We need a seal between a plastic motor hood and the machined face of an iron casting on a welding robot. It keeps out dust and splashing water (IP54), and must survive being opened for service.

Take u along the face from its back edge and v across from the middle, in mm. The hood's flange covers u 0.6 to 305. It is 116.5 wide at the back, widens to 191.6 by u 88.6, and narrows to 189 at the front. Its corners are rounded: seen from straight above, with the face sloping at 39°, by 26 at the back, 60 at u 88.6 and 34 at the front. It bears on a band at least 10 mm wide, just inside its edge.

Six M4 screws pass through at (7.5, ±36), (125, ±88.5) and (240, ±87), in steel sleeves of ø5.6. The sleeves stop the hood 1.3 mm above the casting. The moulded flange may be slightly warped. 400 a year.

A moulded flange isn't quite flat, so the seal has to be soft and take up some height. Closed-cell foam does that and doesn't soak up water. A 2 mm sheet, stopped by the sleeves at 1.3 mm, is squeezed by 35%: enough to follow the flange without crushing the foam flat.

The ring is cut in one piece, so there is no joint to leak. A laser cuts it straight from the drawing, and 400 a year need no cutting die.

Its outline stays about 1 mm or more inside the flange's edge along the long sides and the front, but only 0.4 mm along the back and 0.2 mm at the back corners. Along the slanting sides the gap shrinks from 1 mm to 0.3 mm, and at the two rounded corners near u 87 the outline stands up to 0.2 mm outside, so foam shows there. Before the ring is cut, those two corners of the outline must move in from v ±95 to ±94, which puts them 0.7 mm inside. It is 15 mm wide, more than the 10 mm band that the hood bears on; the surplus lies inward, where a ring laid a little out of place does no harm. The six holes are ø5.7 and pass the sleeves freely, so that foam can't get under them and spoil the stop.

The part in FreeCAD (millimetres):

```python
"""Hood gasket."""

import math
import FreeCAD as App
import Part
from FreeCAD import Vector

GASKET = 2
SLEEVE_HOLE = 5.7


def polar(r, degrees, centre=(0, 0)):
    return centre[0] + r * math.cos(math.radians(degrees)), centre[1] + r * math.sin(math.radians(degrees))


def rounded(corners, inset=0.0):
    """The outline of a polygon whose corners (u, v, r) are rounded, moved in by inset, as a face."""
    points = []
    for before, (u, v, r), after in zip(corners[-1:] + corners[:-1], corners, corners[1:] + corners[:1]):
        come, go = math.atan2(v - before[1], u - before[0]), math.atan2(after[1] - v, after[0] - u)
        turn = (go - come + math.pi) % math.tau - math.pi
        centre = polar(r / math.cos(turn / 2), math.degrees(come + turn / 2) + 90, (u, v))
        start = math.degrees(come) - 90
        points.append([Vector(*polar(r - inset, start + math.degrees(turn) * k / 2, centre), 0) for k in range(3)])
    edges = []
    for this, following in zip(points, points[1:] + points[:1]):
        edges += [Part.Arc(*this).toShape(), Part.LineSegment(this[2], following[0]).toShape()]
    return Part.Face(Part.Wire(edges))


TURRET_HALF = 96
HOOD_SCREWS = [(7.5, -36), (7.5, 36), (125, -88.5), (125, 88.5), (240, -87), (240, 87)]  # along the slope, across it
HOOD_ON_SLOPE = [(1, -57, 22), (87, -TURRET_HALF + 1, 60), (303, -TURRET_HALF + 3, 40), (303, TURRET_HALF - 3, 40), (87, TURRET_HALF - 1, 60), (1, 57, 22)]

plate = rounded(HOOD_ON_SLOPE).extrude(Vector(0, 0, GASKET))
window = rounded(HOOD_ON_SLOPE, 15).extrude(Vector(0, 0, GASKET))
holes = [Part.makeCylinder(SLEEVE_HOLE / 2, GASKET, Vector(u, v, 0)) for u, v in HOOD_SCREWS]

result = plate.cut([window] + holes)
Part.show(result)
```
